- Holds and insulates two charging bars under one end of a warehouse robot. Each robot has two blocks, so 1,200 a year.
- Datum: underside and front edge of a 4 mm steel shelf.
- Shelf holes: two of 5 mm, 44 apart, 19 behind the edge. At one end of each robot a 2 mm bracket lies on top.
- Bars: copper, 6.5 high and 1.5 thick, centred 6 and 15.5 below the shelf. Their front must stand 6.5 ahead of the edge, and they bend no tighter than 6 mm inside.
- Each bar is screwed at both flanks, 12 behind the edge.
- Tapping screws: 4.2 x 16 down through the shelf, 2.9 x 9.5 through the bars.
- Castor forks swing on either side; 130 mm is free between them down to 20 below the shelf. Lower down, their wheels leave only 82.
- Service: 48 V, 20 A, sprung dock contacts pressing from the front, dust and knocks.

Live bars hang just below a steel shelf, so the carrier must be an insulator that survives knocks and holds screws. Acetal does both. A flat profile cut from 20 mm plate needs no mould.

The block is 92 wide and 33 deep, and reaches 5 mm past the shelf edge, so the 1.5 mm bars stand 6.5 ahead. Its front corners have R6, the tightest bend the copper allows. The bars wrap round onto the flanks, which puts their screws out of the dock's way. At the given heights 3 mm of plastic shows between the bars and 2.75 between the upper bar and the steel.

All screws tap their own threads. Two 3.3 mm holes run right through for the shelf screws, which go in at least 10 mm even with the bracket on top. Four 2.3 mm pilots, 10 deep, take the bars.

The model, in CadQuery:

```python
"""Contact block, drawn in its place at the robot's front.

z = 0 is the floor and x = 0 the robot's middle: the shelf's underside lies at z = 65, its front edge at x = 254.
"""

import cadquery as cq

SIDES = (-1, 1)
CASTOR_H = 65
BLOCK_FROM, BLOCK_TO, BLOCK_W, BLOCK_H, BLOCK_R, BLOCK_SCREWS = 226, 259, 92, 20, 6, [(235, s * 22) for s in SIDES]
BLOCK_PILOT, CONTACT_PILOT, CONTACT_PILOT_DEPTH = 3.3, 2.3, 10
CONTACT_Z = (49.5, 59)
CONTACT_SCREW_X = 242

block = (
    cq.Workplane("XY", origin=(BLOCK_FROM, 0, CASTOR_H - BLOCK_H))
    .box(BLOCK_TO - BLOCK_FROM, BLOCK_W, BLOCK_H, centered=(False, True, False))
    .edges("|Z and >X")
    .fillet(BLOCK_R)
    .faces(">Z")
    .workplane(origin=(0, 0, 0))
    .pushPoints(BLOCK_SCREWS)
    .hole(BLOCK_PILOT)
)
for s in SIDES:
    block = block.cut(
        cq.Workplane("XZ")
        .workplane(offset=s * BLOCK_W / 2)
        .pushPoints([(CONTACT_SCREW_X, z) for z in CONTACT_Z])
        .circle(CONTACT_PILOT / 2)
        .extrude(-s * CONTACT_PILOT_DEPTH)
    )

result = block
```
